Under the camera opening of a crawler robot, the chin slopes back at 45° and scrapes over steps and rubble. A replaceable strip covers it. It lies in a pocket 83.4 x 15.6 with corners of 6.7 radius, sunk 2.5 into the slope, over two M3 threads 72.6 apart on the pocket's long centreline. The pocket's upper edge meets the sill of the camera opening, which is 47 wide there and falls forward at 24°, and the camera looks down over the middle of that edge at up to 30° below level. There the sill has a hollow of 80 radius, cut square to the slope, whose lowest point is 4.9 above the pocket's centreline; the strip must leave it open. Nothing may stand proud of the slope. Make 300 a year, plus spares.

The strip is a wearing part, so it must be cheap and come off with two screws. It is printed in ASA on its back, in fine 0.1 mm layers that form clean countersinks.

It measures 83 x 15.2 with 6.5 corner radii, which leaves 0.2 all round, and its 2.5 thickness brings it flush with the chin. The two M3 heads sink fully: their cones are about 1.7 deep, which leaves 0.8 of straight hole beneath.

The upper edge is trimmed to the sill, so that dirt runs off forward. In its middle a shallow hollow of 80 radius, 2.7 deep and 41 across, lowers the edge where the camera looks over it and takes a little less out of the bottom of the picture.

The part in FreeCAD (millimetres):

```python
"""Nose strip. Its origin is the middle of its outer face, with y up the slope and z out of it.
CHIN and mouth() are in the robot's frame: origin in the middle of the robot at axle height, nose toward -y, z up."""

import FreeCAD as App
import Part
from FreeCAD import Vector

NOSE_Y, TOP, BEVEL = 154, 30, 14
SHEET = 3
END_WALL = 6
POD_X = 44
LID_FRONT = -135.5
MOUTH, SILL_Y, SILL_DROP = [(23, -19.7), (37.2, 23.5), (37.2, 31)], -145, 4.5
SCOOP, SCOOP_R = (45, 2.7), 80  # a hollow in the sill's edge, under the camera's view: width of its cutter, and depth below the strip's upper edge, where it is 41 across
STRIP, STRIP_T, STRIP_CORNER, STRIP_DOWN, STRIP_SCREW_X = (83, 15.2), 2.5, 6.5, 11, 36.3
SIDES = (-1, 1)
CLEARANCE = {2: 2.4, 2.5: 2.9, 3: 3.4, 4: 4.5}
SUNK_HEAD = {2: 4.5, 3: 6.75}  # ISO 10642


def closed(half):
    """The outline that a right half makes with its mirror image."""
    return [*half, *((-x, y) for x, y in reversed(half))]


CHIN = App.Placement(Vector(0, -NOSE_Y, BEVEL - TOP), App.Rotation(Vector(1, 0, 0), 135)) * App.Placement(Vector(0, -STRIP_DOWN, 0), App.Rotation())


def prism(points, direction):
    return Part.Face(Part.makePolygon([*points, points[0]])).extrude(direction)


def countersink(shape, x, y, size, depth):
    """A hole that goes down from z = 0, with room for a sunk head."""
    r = CLEARANCE[size] / 2
    lead_in = SUNK_HEAD[size] / 2 - r
    shape = shape.cut(Part.makeCylinder(r, depth, Vector(x, y, -depth)))
    return shape.cut(Part.makeCone(r, r + lead_in, lead_in, Vector(x, y, -lead_in)))


def mouth():
    """The opening in front of the camera, with a sill that falls forward and is hollowed in the middle."""
    front = prism([Vector(x, LID_FRONT, z) for x, z in closed(MOUTH)], Vector(0, -(NOSE_Y + LID_FRONT + 1), 0))
    sill = MOUTH[0][1] + SILL_DROP
    side = [(-NOSE_Y - 1, sill - SILL_DROP), (SILL_Y, sill), (LID_FRONT, sill), (LID_FRONT, TOP + 1), (-NOSE_Y - 1, TOP + 1)]
    opening = front.common(prism([Vector(-POD_X, y, z) for y, z in side], Vector(2 * POD_X, 0, 0)))

    depth = END_WALL + SHEET
    scoop_y = STRIP[1] / 2 - SCOOP[1]
    scoop = Part.makeCylinder(SCOOP_R, depth, Vector(0, scoop_y + SCOOP_R, -depth))
    scoop = scoop.common(Part.makeBox(SCOOP[0], 4 * SCOOP[1], depth, Vector(-SCOOP[0] / 2, scoop_y - 2 * SCOOP[1], -depth)))
    return opening.fuse(scoop.transformed(CHIN.toMatrix())).removeSplitter()


sill = mouth().transformed(CHIN.inverse().toMatrix())

strip = Part.makeBox(STRIP[0], STRIP[1], STRIP_T, Vector(-STRIP[0] / 2, -STRIP[1] / 2, -STRIP_T))
strip = strip.makeFillet(STRIP_CORNER, [e for e in strip.Edges if e.BoundBox.ZLength > STRIP_T / 2])
strip = strip.cut(sill)
for side in SIDES:
    strip = countersink(strip, side * STRIP_SCREW_X, 0, 3, STRIP_T)

result = strip
Part.show(result)
```
